Three joints of our robot arm end their travel against a steel post. I want something soft round each post so that a slow touch doesn't ring through the gears.

The post is 23.96 mm in diameter. Its free length is 28 mm, from the casting it stands on to a 27 mm head. Before the post is set, its lower end is open, so the buffer can go on from there. A cast lug strikes from the side, over the head and sometimes only the last 7 mm below it. At the drive's peak torque it pushes with up to 18 kN; the post carries that, not the buffer.

Oil mist and grinding dust are about. The buffer must stay put without glue and be cheap to renew. We use 2,400 a year.

The post takes the force, so the buffer only has to soften the first touch and stay in place. A plain sleeve is enough, and it can be sawn from rubber tube with no mould. NBR stands the oil mist.

It is 28 mm long and fills the post from the casting to the head. The lug therefore meets rubber even when it catches only the last 7 mm. The head and the casting hold it endways.

The bore is drawn at 23.88 mm, 0.08 mm under the post, to grip lightly and still push on by hand from the open end. Extruded rubber tube of this size can be half a millimetre or more off either way, so the grip is not certain. A tight sleeve still stretches on by hand; a loose one may turn on the post, but it cannot slip off past the 27 mm head.

The outside is 30 mm, which leaves about 3 mm of rubber. It stands 1.5 mm proud of the post's head; once it is squeezed that far, the steel head takes the load, as intended. Being the same all round, the sleeve can be turned on its post when one side is worn.

CAD program (CadQuery, mm):

```python
"""Stop buffer."""

import cadquery as cq

SLIP = 0.04
TIGHT = 0.04  # the buffer's bore is this much under the post in radius, so twice this in diameter
STOP_D = 24
# steps (diameter, the height at which it ends) along z
STOP_POST = [(STOP_D - SLIP, 28), (STOP_D + 3, 31)]  # bears the drive's peak torque; after a crash at speed it is bent, and is replaced
STOP_BUFFER_D = STOP_D + 6

d, length = STOP_POST[0]
buffer = (
    cq.Workplane("XY")
    .circle(STOP_BUFFER_D / 2)
    .circle(d / 2 - TIGHT)
    .extrude(length)
)

result = buffer
```
